An evaporator's head, with its glassware, hangs on one horizontal axle that sets the flask's slope and lets a 4 mm bundle of wires through. Measured back from the flask's axis, the head's hub has a 25.00 mm bore from 24 to 49.5 mm, where the axle must stay fast, and a carriage has a 25 mm bore from 61 to 107 mm, where it turns once the split jaw at its front, up to 92 mm, is released; an M5 stop screw enters this bore from the side at 100 mm, its tip 8 mm from the axle's centre, and must limit the slope to between 19 and 29 degrees. Allow for an obstacle that presses up with 110 N under the flask's axis and twists the axle with 27 N m, of which the clamped jaw holds an estimated 9; yearly need is 1,000.

The axle is fast at one end and turns at the other, so it has two fits on a nominal 25 mm. I turn it from hollow bar in stainless 303. The hub's end is 25.06 mm, a press fit of 0.06 mm. The jaw's end is 24.94 mm and turns freely once the jaw is opened. Both are turned in one chucking, so the head swings about the hub's own centre.

Bending hardly matters: 110 N x 61 mm = 6.7 N m, over a section modulus of about 1,320 mm³, gives 5 MPa.

The 15 mm bore passes the wires and leaves a 5 mm wall, so the stop screw's tip ends 0.5 mm short of them. The screw stands in a 7.2 mm hole. Its 1.1 mm of play to each side, at a radius of 12.5 mm, allows 5 degrees each way. The 18 N m that the jaw does not hold press the hole's outer edge on the screw with 18 N m / 12.5 mm = 1.4 kN. They touch only on a narrow spot there, so denting is to be tested.

CAD program (OpenSCAD, mm):

```openscad
// Tilt axle.

$fn = 96;
eps = 0.1;

COLUMN_Y = 125;
SLOPE = 21;
HUB_END = 49.5;
AXLE_D = 25;
AXLE_BORE = 15;
AXLE_START = 24;
AXLE_END = 107;
TILT_RANGE = [-2, 8];
TILT_STOP_Y = -25;
TILT_STOP_HOLE = 7.2;
TILT_STOP_DEPTH = 8;

AXLE_OUT = [
    [12, AXLE_START],
    [12.53, AXLE_START + 1],
    [12.53, HUB_END],
    [12.47, HUB_END + 0.5],
    [12.47, AXLE_END - 1],
    [12, AXLE_END]
];

// A place at radius r whose z axis points outward.
module radial(angle, r, z) {
    rotate([0, 0, angle])
        translate([r, 0, z])
            rotate([0, 90, 0])
                children();
}

module axle() {
    difference() {
        rotate_extrude()
            polygon(concat(AXLE_OUT, [
                [AXLE_BORE / 2, AXLE_END],
                [AXLE_BORE / 2, AXLE_START]
            ]));

        radial(-90 - SLOPE - (TILT_RANGE[0] + TILT_RANGE[1]) / 2, AXLE_D / 2, COLUMN_Y + TILT_STOP_Y)
            translate([0, 0, -TILT_STOP_DEPTH])
                cylinder(d = TILT_STOP_HOLE, h = TILT_STOP_DEPTH + eps);
    }
}

axle();
```
